This part is the optical socket in a transceiver's nose: it guides an MPO plug, latches it and lines it up with a fixed ferrule. Datum: nose face (y), port axis. The plug's sleeve is 12.4 x 7.7. Its housing needs a round-sided passage 9.7 x 5.05 with a keyway 3.4 wide, reaching 3.35 below the axis. Its ridges, 9.54 across, must snap past a catch at y 2.3 onto a neck of 8.44. The ferrule, 6.4 x 2.5 with its face at y 10.6, has a 7.0 x 3.0 collar from y 13.6. A retainer's prongs, 9.2 across and 2.3 high, flank it from y 10.7. The metal shell offers an opening 13.2 x 9.75 and, from y 10.73, a groove 14.9 wide that also holds a gasket behind. The latched plug pulls with 12 N. We use 50,000 a year, at 0 to 70 °C.

The hooks decide the material. Each must open by 0.47 and stay springy when warm, so I mould the socket in flame-retardant PBT with 30% glass. Arms 0.82 thick, bent 8.9 from the root, strain by 0.7%; a 0.3 radius eases the root.

The hooks stand 8.6 apart, just clear of the neck. Side slots give them room to spread. The mould forms the catch faces through windows in the back wall, and the retainer's prongs later stand in these. All passages open along the axis, so no side cores are needed.

A flange 14.2 wide and 1.4 thick overlaps the shell's opening by 0.5 on each side and takes the 12 N. A window 6.5 x 2.6 with two tongues guides the ferrule above and below, and the tongues end 0.05 ahead of its collar. The frame is 9.7 high, which leaves 0.8 of wall above and below the mouth.

The model, in CadQuery:

```python
"""Receptacle."""

import math

import cadquery as cq

DRAFT, FINE_DRAFT = 1.0, 0.5
PLAY = 0.05
PORT_H = 9.75
FRAME_W, MOUTH_D, MOUTH_H = 13.0, 12.6, 7.8
FRAME_H = PORT_H - PLAY
FRAME_Y, GUIDE_Y, CATCH_Y = 0.4, 6.0, 2.3
SIDE_SLOT_Z, HORN_Z = 1.65, 2.95
GUIDE_D, GUIDE_H, KEY_W, KEY_Z, LEAD = 9.7, 5.05, 3.4, -3.35, 0.3
HOOK_D, HOOK_H, LATCH_D = 8.6, 2.45, 11.7
LATCH_W, LATCH_ROOT_R = 11.3, 0.3
FLANGE_W, FLANGE_Y = 14.2, (10.8, 12.2)
TONGUE_H = 4.3
MT_W = 6.4
MT_H = 2.5
MT_L = 4.0
COLLAR_L = 1.0
MT_Y = CATCH_Y + 8.3
MT_END = MT_Y + MT_L


def across(y):
    """The plane across the module at y, seen from the front; its normal points forward."""
    return cq.Workplane("XZ", origin=(0, y, 0))


def both_sides(half):
    """A closed outline from its right half."""
    return [*half, *[(-x, y) for x, y in reversed(half)]]


def widened(profile, length):
    """The profile drawn out along its normal, widening by the fine draft with sharp corners."""
    start = profile.wires().val()
    growth = abs(length) * math.tan(math.radians(FINE_DRAFT))
    end = start.offset2D(growth, "intersection")[0].translate(profile.plane.zDir * length)
    return cq.Workplane(obj=cq.Solid.makeLoft([start, end]))


def latch_band():
    """The slab in which the latches and their mould cores lie; it thins toward the front."""
    return widened(across(0).rect(LATCH_W, HOOK_H), -FLANGE_Y[1])


def latch_cores():
    """The room behind the hooks, which the mould reaches through the back wall."""
    return (
        cq.Workplane("XY")
        .polyline([(0, CATCH_Y - 0.4), (HOOK_D / 2, CATCH_Y - 0.4), (GUIDE_D / 2, CATCH_Y), (0, CATCH_Y)])
        .close()
        .revolve(360, (0, 0, 0), (0, 1, 0))
        .union(widened(across(CATCH_Y).rect(GUIDE_D, GUIDE_H), CATCH_Y - FLANGE_Y[1]))
        .intersect(latch_band())
    )


wall, back = FLANGE_Y
window_w, window_h = MT_W + 2 * PLAY, MT_H + 2 * PLAY

receptacle = (
    across(wall)
    .placeSketch(cq.Sketch().rect(FRAME_W, FRAME_H).vertices().fillet(0.45))
    .extrude(wall - FRAME_Y, taper=FINE_DRAFT)
)

# Pads on the front face
receptacle = receptacle.union(
    across(FRAME_Y)
    .pushPoints([(0, (FRAME_H + MOUTH_H) / 4)])
    .rect(2.0, 0.6)
    .extrude(0.3, taper=DRAFT)
).union(
    across(FRAME_Y)
    .placeSketch(cq.Sketch().rarray(12.2, 7.3, 2, 2).rect(0.55, 1.3).reset().vertices().fillet(0.1))
    .extrude(0.3, taper=DRAFT)
)

# Mouth for the plug's sleeve
mouth_x = math.sqrt((MOUTH_D / 2) ** 2 - (MOUTH_H / 2) ** 2)
mouth = (
    across(GUIDE_Y)
    .moveTo(-mouth_x, MOUTH_H / 2)
    .lineTo(mouth_x, MOUTH_H / 2)
    .threePointArc((MOUTH_D / 2, 0), (mouth_x, -MOUTH_H / 2))
    .lineTo(-mouth_x, -MOUTH_H / 2)
    .threePointArc((-MOUTH_D / 2, 0), (-mouth_x, MOUTH_H / 2))
    .close()
)
receptacle = receptacle.cut(widened(mouth, GUIDE_Y))

# Guides for the plug's housing, with keyway and lead-in
guide_x = math.sqrt((GUIDE_D / 2) ** 2 - (GUIDE_H / 2) ** 2)
guide = (
    across(wall)
    .moveTo(-guide_x, GUIDE_H / 2)
    .lineTo(guide_x, GUIDE_H / 2)
    .threePointArc((GUIDE_D / 2, 0), (guide_x, -GUIDE_H / 2))
    .lineTo(KEY_W / 2, -GUIDE_H / 2)
    .lineTo(KEY_W / 2, KEY_Z)
    .lineTo(-KEY_W / 2, KEY_Z)
    .lineTo(-KEY_W / 2, -GUIDE_H / 2)
    .lineTo(-guide_x, -GUIDE_H / 2)
    .threePointArc((-GUIDE_D / 2, 0), (-guide_x, GUIDE_H / 2))
    .close()
)
receptacle = (
    receptacle.cut(widened(guide, wall))
    .edges(cq.selectors.BoxSelector((-5.5, GUIDE_Y - 0.01, -3.7), (5.5, GUIDE_Y + 0.01, 3.7)))
    .chamfer(LEAD)
)

# Side slots in which the latches spread
side_slots = (
    across(wall)
    .polyline(both_sides([(5.65, 2.0), (5.8, SIDE_SLOT_Z), (7, SIDE_SLOT_Z), (7, -SIDE_SLOT_Z), (5.8, -SIDE_SLOT_Z), (5.65, -2.0)]))
    .close()
)
receptacle = receptacle.cut(widened(side_slots, wall))

# The mouth's thin corners slope back, to fill
receptacle = receptacle.cut(
    cq.Workplane("YZ")
    .polyline([(y, z) for z, y in both_sides([(HORN_Z, FRAME_Y), (SIDE_SLOT_Z, GUIDE_Y - 0.1)])])
    .close()
    .extrude(FRAME_W, both=True)
).cut(
    across(GUIDE_Y)
    .pushPoints([(-2.2, (MOUTH_H - 0.5) / 2), (2.2, (MOUTH_H - 0.5) / 2)])
    .rect(3.7, 0.5)
    .extrude(-2.5, taper=DRAFT)
)

# Flange
receptacle = receptacle.union(
    across(back)
    .placeSketch(cq.Sketch().rect(FLANGE_W, FRAME_H).vertices().fillet(0.45))
    .extrude(back - wall)
)

# Latches: curved hooks on flat arms, rounded at the root; a plug strains them by 0.7%
latches = (
    cq.Workplane("XY")
    .polyline([(HOOK_D / 2, back), (HOOK_D / 2, 1.6), (5.05, 0.6), (5.45, 0.6), (LATCH_D / 2 - 0.1, 1.1), (FRAME_W / 2, back)])
    .close()
    .revolve(360, (0, 0, 0), (0, 1, 0))
    .intersect(latch_band())
)
receptacle = (
    receptacle.union(latches)
    .edges(cq.selectors.BoxSelector((-LATCH_D / 2, wall - 0.01, -1.4), (LATCH_D / 2, wall + 0.01, 1.4)))
    .fillet(LATCH_ROOT_R)
)

# Shallow field under the window
receptacle = receptacle.cut(
    across(wall)
    .polyline(both_sides([(1.55, -3.2), (1.55, -2.4), (3.0, -2.4), (3.0, -1.9)]))
    .close()
    .extrude(-0.1)
)

# Window for the ferrule, and two tongues that guide it
receptacle = (
    receptacle.cut(
        cq.Workplane("YZ")
        .polyline([(y, z) for z, y in both_sides([(1.75, wall), (window_h / 2, wall + 0.45), (window_h / 2, back)])])
        .close()
        .extrude(window_w / 2, both=True)
    )
    .cut(latch_cores())
    .union(
        across(back)
        .pushPoints([(0, -(TONGUE_H + window_h) / 4), (0, (TONGUE_H + window_h) / 4)])
        .rect(MT_W, (TONGUE_H - window_h) / 2)
        .extrude(back - (MT_END - COLLAR_L - PLAY), taper=FINE_DRAFT)
    )
)

result = receptacle
```
